A hospital X-ray cart has cast wheels whose four hub screws collect dirt. Each wheel needs a smooth cover that staff can wipe and a fitter can remove without tools.

1. Datum: the wheel's flat outer face. Four button screw heads stand 4.4 above it, within 37 of the axis.
2. The rubber tyre forms a round pocket over that face, 178 in radius and 3.2 deep. Above this its lip closes in to a radius of 177.2, and then opens again.
3. The cover may stand at most 15 above the face, because it is the widest point of the cart's body.
4. It turns at 65 rpm, and meets knocks from door frames and daily disinfectant.
5. It should look like a spoked wheel.
6. 300 a year, without a hardened mould.

The tyre's lip can do the fastening. The cover ends in a flat flange, 3 thick and 355.6 across. It lies on the wheel with 0.2 of play all round, and sits 0.6 under the rubber lip, which gives way when the cap is pushed in or pulled out.

A plain cap would not come off without tools: its flange lies flat on the wheel under the lip, and the sloping walls give the fingers no hold. So the floor of one pocket has a slot of 20 x 2, crosswise at 140 from the axis, for a soft pull tab 20 wide, 2 thick and 30 long. The tab goes in from behind, and its head, 30 x 10 and 2 thick, lies in the 3 of room under the floor. The tab is cast in silicone rubber with a right-angle bend just above the floor, so that it lies flat in the pocket, toward the axis, and springs back there when let go. A straight one would stand up to 33 above the wheel, where only 15 are allowed, and catch on door frames. A pull of 50 N stresses the tab to 1.3 MPa, and silicone bears 6 or more. If the first cap needs a harder pull, the flange's upper edge gets a small bevel, over which the lip slides more easily.

Vacuum-formed ABS, 3 mm, needs only a simple form, and one round cut on the router makes the snap edge. A 2 mm cutter makes the tab's slot on the same router.

From the flange the wall slopes up to a face 12 above the wheel, which leaves 9 inside, double the height of the screw heads. Five pockets, 6 deep, give the spoked look and stiffen the flat face. Their floors stay 3 clear of the wheel, and they begin outside the screws. The pockets' walls lean by 40 degrees, so the sheet draws in without thinning badly and comes off the form.

CAD program (CadQuery, mm):

```python
"""Wheel cap. z runs outward along the wheel's axis from the cart's centre plane; the wheel's flat outer face is at z = 278."""

import math
import cadquery as cq

HALF_WIDTH = 290
SKIN = 3
CAP_POCKET, CAP_POCKETS = [(54, 0, 9), (139, 52, 10), (152, 0, 100), (139, -52, 10)], 5
TAB_SLOT, TAB_X = (20, 2), 140  # for the silicone pull tab
RIM_R = 178
RIM_OUT = 278


def outline(corners, grow, z):
    """A wire at height z through the rounded corners (u, v, radius) of a clockwise outline, moved outward by grow."""
    points = [cq.Vector(u, v, z) for u, v, _ in corners]
    sides = [(b - a).normalized() for a, b in zip(points, points[1:] + points[:1])]
    normals = [cq.Vector(-s.y, s.x, 0) for s in sides]
    arcs = []
    for k, (_, _, r) in enumerate(corners):
        before, after = normals[k - 1], normals[k]
        middle = (before + after).normalized()
        centre = points[k] - middle * (r / middle.dot(before))
        arcs.append([centre + n * (r + grow) for n in (before, middle, after)])
    edges = []
    for arc, following in zip(arcs, arcs[1:] + arcs[:1]):
        edges.append(cq.Edge.makeThreePointArc(*arc))
        edges.append(cq.Edge.makeLine(arc[2], following[0]))
    return cq.Wire.assembleEdges(edges)


def wheel_cap_body(wall):
    """The cap's solid form, with its faces moved inward by wall and its open sides moved outward."""
    lean = math.radians(40)
    shift = wall * math.tan(math.radians(22.5))  # the face's edge slopes at 45 degrees
    rim = RIM_R - 0.2 + wall
    body = (
        cq.Workplane("XZ")
        .polyline([
            (0, 270 - wall),
            (0, HALF_WIDTH - wall),
            (163 - shift, HALF_WIDTH - wall),
            (172 - shift, RIM_OUT + SKIN - wall),
            (rim, RIM_OUT + SKIN - wall),
            (rim, 270 - wall),
        ])
        .close()
        .revolve(360, (0, 0, 0), (0, 1, 0))
        .edges(cq.selectors.RadiusNthSelector(1)).fillet(3 + wall)
        .faces(">Z").edges().fillet(6 - wall)
    )
    pocket = cq.Solid.makeLoft(
        [
            outline(CAP_POCKET, h * math.tan(lean) + wall / math.cos(lean), HALF_WIDTH - 6 + h)
            for h in (-wall, 7)
        ],
        True,
    )
    for k in range(CAP_POCKETS):
        body = body.cut(cq.Workplane(obj=pocket.rotate((0, 0, 0), (0, 0, 1), 360 * k / CAP_POCKETS)))
    return body


def make_wheel_cap():
    cap = wheel_cap_body(0).cut(wheel_cap_body(SKIN))
    slot = (
        cq.Workplane("XY", origin=(TAB_X, 0, RIM_OUT))
        .slot2D(*TAB_SLOT, 90)
        .extrude(HALF_WIDTH - RIM_OUT)
    )
    return cap.cut(slot)  # the tab's slot, through the first pocket's floor


result = make_wheel_cap()
```
